Behind an amplifier's panel, this body carries a filament rheostat and insulates it. Heights are from the panel's back, radii from the shaft; angles run anticlockwise, seen from the panel's front, from the contact finger's screw. Three M4 screws hold it at 24 mm radius, at 60°, 180° and 300°. A 6.35 mm shaft turns in it, and a 16 mm collar runs on it at 15 mm height. It holds a resistance strip 2.5 mm thick, bent to 31 mm radius from 22° to 310°, standing from 2.5 to 14.5 mm. A sprung wiper 9 mm wide rides on the strip's edge with a domed shoe 4 mm across, must stop at 30° and 330°, and must be off for the last 20°. A finger 10 mm wide is screwed down (M3) at 26 mm radius and 27 mm height, and mustn't swing. Knob torque reaches 1 N·m and the strip gives off 1 W. The nearest wall is 43 mm from the shaft. Yearly need: 4,000.

Heat, insulation and many features in one piece point to bakelite, compression-moulded with 1° of draft and no undercuts. Only the shaft's bearing is reamed, to 6.4 mm.

The disc is 72 mm across with a 5 mm floor. The strip stands in a groove 2.5 mm deep, backed by a rim 9 mm high. A central hub, 14 mm wide, brings the collar to its height.

Past the winding's end a land continues at the strip's level. The wiper rides onto it over a 1 mm radius, and is off.

One post does two jobs. Its flanks lie along the wiper's edges at 30° and 330°, so they stop it squarely: 1 N·m at 20 mm is 50 N, which bends the post's root to under 3 MPa. Its top has room for a moulded-in M3 insert and a channel 10.2 mm wide that keeps the finger straight.

The part in CadQuery (millimetres):

```python
"""Rheostat body. Its face against the panel lies on z = 0, heights run toward -z, and the stop post lies on +x."""

from math import asin, cos, degrees, radians, sin, tan
import cadquery as cq

CLEAR = {2: 2.4, 2.5: 2.9, 3: 3.4, 4: 4.5}
INSERTS = {3: (5, 8), 4: (8, 12)}  # moulded in: diameter, height
TRIPOD = (270, 30, 150)  # directions of the screws on the panel, 90 degrees ahead of the body's own angles
CHANNEL_DEPTH, CHANNEL_PLAY = 0.8, 0.2  # the finger lies in a channel, so that it can't swing about its screw
SHAFT_BORE = 6.4
BODY_D, BODY_T, BODY_RIM_H, BODY_SCREW_R, HUB_D, HUB_H, DRAFT = 72, 5, 9, 24, 14, 15, 1
TRACK_R, TRACK_T, TRACK_SEAT, TRACK_EDGE = 31, 2.5, 2.5, 14.5  # the strip stands on its groove's floor
SWEEP = 300
OFF_ARC = 20
OVERRUN = 8
STOP_ANGLE = (360 - SWEEP) / 2
TRACK_FROM, TRACK_TO = STOP_ANGLE - OVERRUN, 360 - STOP_ANGLE - OFF_ARC
STOP_R, STOP_L, STOP_W, STOP_H = 26, 12, 15, 27
WIPER_W = 9
FINGER_W = 10
RUN = 0.1  # play of the strip at each side of its groove


def polar(radius, angle):
    return radius * cos(radians(angle)), radius * sin(radians(angle))


def insert_room(d):
    """Room that the insert takes up, with a groove that the moulding keys into."""
    outer, height = INSERTS[d]
    r, neck = outer / 2, outer / 2 - 0.075 * outer
    return (
        cq.Workplane("XZ")
        .polyline([
            (0, 0), (r, 0), (r, height / 2 - 1), (neck, height / 2 - 1),
            (neck, height / 2 + 1), (r, height / 2 + 1), (r, height), (0, height),
        ])
        .close()
        .revolve(360, (0, 0), (0, 1))
    )


def sector_outline(plane, start, end, inner, outer, grow=0):
    """Sector of a ring, with all its sides moved outwards by grow."""
    inner, outer = inner - grow, outer + grow
    turn_in, turn_out = degrees(asin(grow / inner)), degrees(asin(grow / outer))
    middle = (start + end) / 2
    return (
        plane.moveTo(*polar(outer, start - turn_out))
        .threePointArc(polar(outer, middle), polar(outer, end + turn_out))
        .lineTo(*polar(inner, end + turn_in))
        .threePointArc(polar(inner, middle), polar(inner, start - turn_in))
        .close()
    )


def track_sector(start, end, inner, outer, height, draft):
    """Drafted sector that goes down from the seat of the track."""
    seat = sector_outline(cq.Workplane("XY", origin=(0, 0, -TRACK_SEAT)), start, end, inner, outer)
    grow = -height * tan(radians(draft))
    return sector_outline(seat.workplane(offset=-height), start, end, inner, outer, grow).loft(ruled=True)


inner, outer = TRACK_R - TRACK_T / 2 - RUN, TRACK_R + TRACK_T / 2 + RUN
floor = cq.Workplane("XY", origin=(0, 0, -BODY_T))

body = cq.Workplane("XY").circle(BODY_D / 2).extrude(-BODY_RIM_H, taper=DRAFT)
body = body.cut(floor.circle(TRACK_R).extrude(BODY_T - BODY_RIM_H, taper=-DRAFT))

# groove for the resistance strip, which the rim backs
body = body.cut(track_sector(TRACK_FROM - 1, TRACK_TO + 1, inner, outer, BODY_RIM_H - TRACK_SEAT, -DRAFT))

# the land on which the wiper is off
body = body.union(
    track_sector(TRACK_TO + 0.2, 360 - TRACK_FROM, inner - 1, outer + 2, TRACK_EDGE - TRACK_SEAT, DRAFT)
)
body = body.faces("<Z").edges().fillet(1)  # ramp for the shoe

hub = cq.Workplane("XY", origin=(0, 0, -BODY_T)).circle(HUB_D / 2).extrude(BODY_T - HUB_H, taper=DRAFT)
body = body.union(hub)

# stops the wiper and carries the finger
stop_rise = STOP_H + CHANNEL_DEPTH - BODY_T
near, far, side = STOP_R - STOP_L / 2, STOP_R + STOP_L / 2, STOP_W / 2
# flanks that the wiper's edge lies along
flank = WIPER_W / 2 + (STOP_H - HUB_H - 2) * tan(radians(DRAFT))
flank_y = (near * sin(radians(STOP_ANGLE)) - flank) / cos(radians(STOP_ANGLE))
flank_x = (side * cos(radians(STOP_ANGLE)) + flank) / sin(radians(STOP_ANGLE))
stop = (
    cq.Workplane("XY", origin=(0, 0, -BODY_T))
    .polyline([
        (near, -flank_y), (flank_x, -side), (far, -side),
        (far, side), (flank_x, side), (near, flank_y),
    ])
    .close()
    .offset2D(stop_rise * tan(radians(DRAFT)), "intersection")
    .extrude(-stop_rise, taper=DRAFT)
)
body = body.union(stop)

channel = (
    cq.Workplane("XY")
    .box(2 * STOP_L, FINGER_W + CHANNEL_PLAY, CHANNEL_DEPTH)
    .translate((STOP_R, 0, -STOP_H - CHANNEL_DEPTH / 2))
)
body = body.cut(channel).cut(insert_room(3).translate((STOP_R, 0, -STOP_H)))

screws = (
    cq.Workplane("XY")
    .pushPoints([polar(BODY_SCREW_R, a - 90) for a in TRIPOD])
    .circle(CLEAR[4] / 2)
    .extrude(-BODY_T, taper=-DRAFT)
)
body = body.cut(screws)
body = body.cut(cq.Workplane("XY").circle(SHAFT_BORE / 2).extrude(-HUB_H))

result = body
```
